A vacuum furnace's round door locks by turning 9° about its centre, under eight hooks on the vessel. This is its rim. Twelve a year.

- Hooks: every 45°, 100 mm wide. Their lips reach in to radius 952, 32.6 from the vessel's flat face, and their stems to 988. Half of each lip is a ramp.
- Turned back, the door must pass them.
- Two dished heads end on the outer side, with water between: 1822 outside with a 12 wall, and 1860 with 6.
- A rubber seal on a circle of 1856 faces the vessel. Its root, 18 wide at 6 deep and 21 at 14, must stay in when the door opens.
- Vacuum pulls the door in. Quench gas, relieved at 1.2 bar gauge, pushes it out with 325 kN, 41 kN a hook.
- The crank's bracket and a stop sit on the outer side, beyond radius 940.

The rim must be lock, seal seat and weld ring at once. It is one ring of P355, burnt from plate with its lugs. It is welded to both heads and stress-relieved before facing, so that it stays flat.

At 32 thick it has 0.3 mm of play on each side between vessel and lips. The lugs reach radius 985, 3 short of the stems, and lie 33 deep under the 50 mm of each lip that bears: 41,000 / (50 × 33) = 25 MPa. Eight notches, 9° from the locked places, 120 wide and cut down to radius 942, pass the hooks with 10 to spare.

The groove is a dovetail, 18 wide at the mouth and 21 at the floor, and grips the seal by its root. It leaves 18 mm of steel. If the load spreads at 45° from the lip, 41 kN × 51 mm on 152 × 18 gives 255 MPa, about 74% of the 345 at which plate this thick yields.

The bore, 1798, is flush with the inner head's inside.

The model, in FreeCAD:

```python
"""Door flange. Its eight lugs lie under the hooks; turned back, its notches pass them.

z = 0 is its outer side, where the heads end; the vessel lies toward -z.
"""

import FreeCAD as App
import Part
from FreeCAD import Vector

EDGE_BREAK = 0.5  # chamfer on the ring's turned edges
SHELL_T = 12
FLANGE_R = 1020
HOOKS = [22.5 + 45 * k for k in range(8)]
DOOR_T = 32
DOOR_R = 930
LUG_R = 985
NOTCH_R = 942
NOTCH_W = 120
SEAL_R = 928
DOOR_WATER = 19
LOCK_TURN = 9

ORIGIN = Vector(0, 0, 0)
Z_AXIS = Vector(0, 0, 1)


def mirrored(half):
    """An outline that is symmetric about u = 0."""
    return half + [(-u, v) for u, v in reversed(half)]


def turned(profile):
    """Revolves an (r, z) outline about z."""
    points = [Vector(r, 0, z) for r, z in profile]
    face = Part.Face(Part.makePolygon(points + points[:1]))
    return face.revolve(ORIGIN, Z_AXIS, 360)


SEAL_FOOT = [(9, 6), (10.5, 14)]
SEAL_GROOVE = [(9, -1), *SEAL_FOOT]


def about_seal(half):
    return [(SEAL_R + u, z) for u, z in mirrored(half)]


bore_r = DOOR_R - DOOR_WATER - SHELL_T
ring = turned([
    (bore_r, -DOOR_T + EDGE_BREAK),
    (bore_r + EDGE_BREAK, -DOOR_T),
    (LUG_R - EDGE_BREAK, -DOOR_T),
    (LUG_R, -DOOR_T + EDGE_BREAK),
    (LUG_R, -EDGE_BREAK),
    (LUG_R - EDGE_BREAK, 0),
    (bore_r + EDGE_BREAK, 0),
    (bore_r, -EDGE_BREAK),
])
groove = turned([(r, z - DOOR_T) for r, z in about_seal(SEAL_GROOVE)])

# The seam of the turned faces lies in the first notch, so that each lug's rim stays whole
flange = ring.cut(groove).rotated(ORIGIN, Z_AXIS, HOOKS[0] + LOCK_TURN)

# The notch cutter stands 1 mm proud of both sides; its inner corners are rounded
notch = Part.makeBox(FLANGE_R - NOTCH_R, NOTCH_W, DOOR_T + 2, Vector(NOTCH_R, -NOTCH_W / 2, -DOOR_T - 1))
corners = [e for e in notch.Edges if e.BoundBox.ZLength > DOOR_T and e.CenterOfMass.x < NOTCH_R + 1]
notch = notch.makeFillet(6, corners)

result = flange.cut([notch.rotated(ORIGIN, Z_AXIS, a + LOCK_TURN) for a in HOOKS])
Part.show(result)
```
